This rib holds up the overhanging edge of a cart's deck, outside the main girder.

Measured out from the girder's side face and down from the deck's underside:
- The girder's face is at least 275 mm deep where the rib is welded on.
- A side channel, 130 mm high and 60 mm wide with 10 mm walls, hangs under the deck with its open side toward the girder. Its mouth is at 195 mm, the inside of its back at 245 mm.
- A load of 15 kN may press on the deck's edge, 270 mm out.
- Deck, girder and channel are all joined to it by welding.
- 800 a year; fitters reach past it by hand.

The rib is a cantilever, so its depth should follow the bending moment. At the girder, 15 kN at 270 mm makes 4.05 kN·m. A 25 mm plate 210 mm deep has a modulus of 184 cm³ and sees 22 MPa. At the channel's mouth only 75 mm of lever remains, and a nose 108 mm deep sees about 23 MPa. A straight taper between the two therefore wastes little.

The nose goes between the channel's flanges and reaches its back, and its welds to both flanges carry the channel and hold it upright. A step 11 mm deep at the top lets the upper flange pass over the nose, while the rest of the rib touches the deck.

The flanges are 110 mm apart, so the nose has 1 mm of play above and below, which the welds bridge. With a nose of 110 mm and a step only as deep as the flange is thick, a slightly thick flange or a full cut would keep the channel from going on. Square end corners would also foul the round inside corners of a rolled or bent channel, so both are cut off by 15 mm at 45 degrees.

It is laser-cut from S235 in one flat outline and tumbled, which takes the sharpness off the edges that hands meet.

The model, in CadQuery:

```python
"""Short outrigger."""

import cadquery as cq

GAUGE = 1220
FLANGE_PLAY = 10  # from a rail's inner face to the root of the flange, for track laid to 5 either way
DECK_W = 2000
DECK_LIP = 15  # over skirts and end plates
PLATE = 25  # all structural plate
SIDE_X = DECK_W / 2 - DECK_LIP  # outer face of a skirt
SKIRT_H, SKIRT_W, SKIRT_T = 130, 60, 10
WHEEL_W = 100
FLANGE_W = 24
WHEEL_X = GAUGE / 2 - FLANGE_PLAY - FLANGE_W - 1 + WHEEL_W / 2
BOX_IN = 110  # between a girder's webs
WEB_OFF = (BOX_IN + PLATE) / 2  # from the wheel's plane to a web's
OUTRIGGER_ROOT = 210
NOSE_PLAY = 1  # to each of the skirt's flanges; the welds bridge it
NOSE_CUT = 15  # off the nose's end corners, clear of the skirt's round inside corners

GIRDER_FACE = WHEEL_X + WEB_OFF + PLATE / 2
root = GIRDER_FACE + PLATE

mouth, back = SIDE_X - SKIRT_W, SIDE_X - SKIRT_T
top, low = -SKIRT_T - NOSE_PLAY, SKIRT_T - SKIRT_H + NOSE_PLAY
edge = [(root, 0), (root, -OUTRIGGER_ROOT), (mouth, low), (back - NOSE_CUT, low), (back, low + NOSE_CUT),
    (back, top - NOSE_CUT), (back - NOSE_CUT, top), (mouth, top), (mouth, 0)]
rib = (
    cq.Workplane("XY")
    .polyline([(x - root, y) for x, y in edge])
    .close()
    .extrude(PLATE / 2, both=True)
)

result = rib
```
